This bracket hangs a belt drive's motor on a back plate. Datum: motor axis and mounting face; x runs along the shaft.

Motor: 15 mm across, 6 mm pilot, two M2 threads on an 11 mm circle. Its pulley, 12 mm over the flanges, fills x = 3 to 18. A belt 1.4 mm thick must slip over the fitted pulley.

Back plate: front face 9.7 mm behind the axis, 4 mm thick, lower edge 13.75 mm below the axis. M2.5 screws pass its upright slots at x = 3.5 and 10.5, 9.75 mm below the axis, with 2 mm of travel. An upright post stands against the plate's rear face at x = 14 to 24, and runs on below it.

A sensor plate with the pulley's outer bearing sits at x = 21, on two 2 mm dowels and one M2.5 screw, 2 to 8 mm behind the axis and 6 to 10 mm below it.

The housing is 10.25 mm above the axis. The belt pulls upwards with 58 N; one fitter must set its tension, and it must stay set. Two a year.

Motor face and outer bearing must stay in line, so one block carries both. I mill it from aluminium 6061-T6, with the motor's pilot and the dowel holes made in one set-up.

The motor's wall is 2.5 mm thick, leaving 0.5 mm to the pulley, so its screws are countersunk. Its rounded nose has a 9 mm radius and stays under the housing at both ends of the travel.

A bar 21 mm long runs beneath the pulley to the sensor plate. It is hollowed to 8 mm radius, 2 mm off the flanges, and the 1.4 mm belt passes. Two blind M2.5 threads in its back take the slot screws.

Friction in slots could let the belt creep slack. A toe 4 mm thick therefore reaches under the back plate, with an M3 thread for a jack screw. The screw pushes on the plate's lower edge, against the belt's pull, and both sets and keeps the tension.

The part in build123d (millimetres):

```python
"""Motor bracket. The jack screw in its toe bears on the back plate's lower edge, so the motor's side of the belt's pull stays in metal.

The motor's mounting face lies at x = 64, and its axis at y = 14.33, z = -33.75; y points to the back plate, and z up.
"""

import math
from build123d import *

PITCH = {1.6: 0.35, 2: 0.4, 2.5: 0.45, 3: 0.5}
TAP_DRILL = {1.6: 1.25, 2: 1.6, 2.5: 2.05, 3: 2.5}
THREAD_DEPTH = {1.6: 5.5, 2: 5, 2.5: 6.5, 3: 7}  # of blind holes
CLEARANCE = {1.6: 1.8, 2: 2.2, 2.5: 2.7, 3: 3.4}
SUNK_HEAD = 2.24  # ISO 10642 head, in thread diameters
POINT = 0.3  # length of a drill's point, in diameters
FLEXION_MOTOR = dict(d=15, length=36, pilot=6, shaft=3, reach=12, screw=2, circle=11, screws=2)
BLOCK_BACK = 24
PLATE_T = 4
PLATE_BOTTOM = -47.5
PLATE_BACK = BLOCK_BACK + PLATE_T
BELT_CENTRES = 36.67
BELT_LEAN = 23
PULLEY_FLANGE = 12
PULLEY_AT = (BELT_CENTRES * math.sin(math.radians(BELT_LEAN)), -BELT_CENTRES * math.cos(math.radians(BELT_LEAN)))
BRACKET_X, BRACKET_T, BRACKET_R, BRACKET_BAR_Y, BRACKET_BAR_Z = (64, 85), 2.5, 9, 14.5, (-46.5, -37.5)
PULLEY_ROOM = PULLEY_FLANGE / 2 + 2  # the belt, 1.4 thick over its teeth, goes on between flange and bar
BRACKET_SCREW_X = (67.5, 74.5)
BRACKET_SCREW_Z = -43.5
TOE_END, TOE_BACK, TOE_Z = 77.5, 29, (-53, -49)  # the toe reaches under the back plate and carries the jack screw
JACK_AT, JACK_L = (BRACKET_SCREW_X[1], BLOCK_BACK + PLATE_T / 2), 6
CLAMP_PLATE = (12, 8, 2)
SENSOR_PLATE_T = 6.5
SENSOR_PLATE_SCREW = (21, -44)
DOWELS = [(16.5, -44), (22, -40)]
DOWEL = 2
DOWEL_DEPTH = 4


def polar(radius, angle):
    return radius * math.cos(math.radians(angle)), radius * math.sin(math.radians(angle))


def spot(origin, normal, x_dir=None):
    """A place on a face, with z pointing out of the work."""
    return Location(Plane(origin=origin, x_dir=x_dir, z_dir=normal))


def deeper(spots, depth):
    return [s * Pos(0, 0, -depth) for s in spots]


def face_screws(motor, face, height):
    """The screws round a gearmotor's shaft, with their heads at a height over its face."""
    return [face * Pos(*polar(motor["circle"] / 2, 360 * k / motor["screws"]), height) for k in range(motor["screws"])]


PX = (1, 0, 0)
PY = (0, 1, 0)
NZ = (0, 0, -1)
FLEXION_FACE = spot((BRACKET_X[0], *PULLEY_AT), PX, PY)
BRACKET_SCREWS = [spot((x, PLATE_BACK + CLAMP_PLATE[2], BRACKET_SCREW_Z), PY) for x in BRACKET_SCREW_X]
JACK_SPOT, JACK_SCREW = (spot((*JACK_AT, z), NZ) for z in (TOE_Z[0], PLATE_BOTTOM - JACK_L))
SENSOR_PLATE_SPOT = spot((BRACKET_X[1] + SENSOR_PLATE_T, *SENSOR_PLATE_SCREW), PX)
DOWEL_SPOTS = [spot((BRACKET_X[1], y, z), PX) for y, z in DOWELS]
FLEXION_SCREWS = face_screws(FLEXION_MOTOR, FLEXION_FACE, BRACKET_T)


def half_section(outline, axis="Z"):
    """The face that is revolved for a turned outline."""
    place = {"X": lambda r, h: (h, r, 0), "Y": lambda r, h: (r, h, 0), "Z": lambda r, h: (r, 0, h)}[axis]
    return Face(Wire.make_polygon([place(d / 2, h) for d, h in outline]))


def solid_bar(outline):
    return [(0, outline[0][1]), *outline, (0, outline[-1][1])]


def hole_tool(outline):
    return Solid.revolve(half_section(solid_bar(outline)) if outline[-1][0] else half_section([(0, outline[0][1]), *outline]), 360, Axis.Z)


def drilled(d, depth):
    return hole_tool([(d, 0), (d, -depth), (0, -depth - POINT * d)])


def tapped(m):
    """A blind thread; the drill goes three pitches deeper."""
    core, depth = TAP_DRILL[m], THREAD_DEPTH[m]
    floor = depth + 3 * PITCH[m]
    return hole_tool([(m, 0), (m, -depth), (core, -depth), (core, -floor), (0, -floor - POINT * core)])


def through(d, depth):
    return hole_tool([(d, 0), (d, -depth)])


def countersunk(m, depth):
    head, d = SUNK_HEAD * m, CLEARANCE[m]
    return hole_tool([(head + 0.6, 0.3), (d, (d - head) / 2), (d, -depth)])


corner = Vector(BRACKET_BAR_Y, BRACKET_BAR_Z[0])
reach = corner - Vector(PULLEY_AT)
tangent = Vector(PULLEY_AT) + Vector(polar(BRACKET_R, math.degrees(math.atan2(reach.Y, reach.X) - math.acos(BRACKET_R / reach.length))))
heel = corner + (corner - tangent) * (TOE_Z[0] - corner.Y) / (corner.Y - tangent.Y)
with BuildPart() as bracket:
    with BuildSketch(Plane.YZ.offset(BRACKET_X[0])):
        with Locations(PULLEY_AT):
            Circle(BRACKET_R)
        Polygon(tangent, corner, (BLOCK_BACK, corner.Y), *[(y, PULLEY_AT[1] + BRACKET_R) for y in (BLOCK_BACK, PULLEY_AT[0])], align=None)
    extrude(amount=BRACKET_T)
    with BuildSketch(Plane.YZ.offset(BRACKET_X[0])):
        with Locations(corner):
            Rectangle(BLOCK_BACK - BRACKET_BAR_Y, BRACKET_BAR_Z[1] - BRACKET_BAR_Z[0], align=Align.MIN)
        with Locations(PULLEY_AT):
            Circle(PULLEY_ROOM, mode=Mode.SUBTRACT)
    extrude(amount=BRACKET_X[1] - BRACKET_X[0])
    with BuildSketch(Plane.YZ.offset(BRACKET_X[0])):
        Polygon(corner, heel, *[(TOE_BACK, z) for z in TOE_Z], (BLOCK_BACK, TOE_Z[1]), (BLOCK_BACK, corner.Y), align=None)
    extrude(amount=TOE_END - BRACKET_X[0])
    with Locations(FLEXION_FACE * Pos(0, 0, BRACKET_T)):
        add(through(FLEXION_MOTOR["pilot"], BRACKET_T), mode=Mode.SUBTRACT)
    with Locations(*FLEXION_SCREWS):
        add(countersunk(2, BRACKET_T), mode=Mode.SUBTRACT)
    with Locations(*deeper(BRACKET_SCREWS, CLAMP_PLATE[2] + PLATE_T), *deeper([SENSOR_PLATE_SPOT], SENSOR_PLATE_T)):
        add(tapped(2.5), mode=Mode.SUBTRACT)
    with Locations(JACK_SPOT):
        add(through(3, TOE_Z[1] - TOE_Z[0]), mode=Mode.SUBTRACT)
    with Locations(*DOWEL_SPOTS):
        add(drilled(DOWEL, DOWEL_DEPTH + 1), mode=Mode.SUBTRACT)

result = bracket.part
```
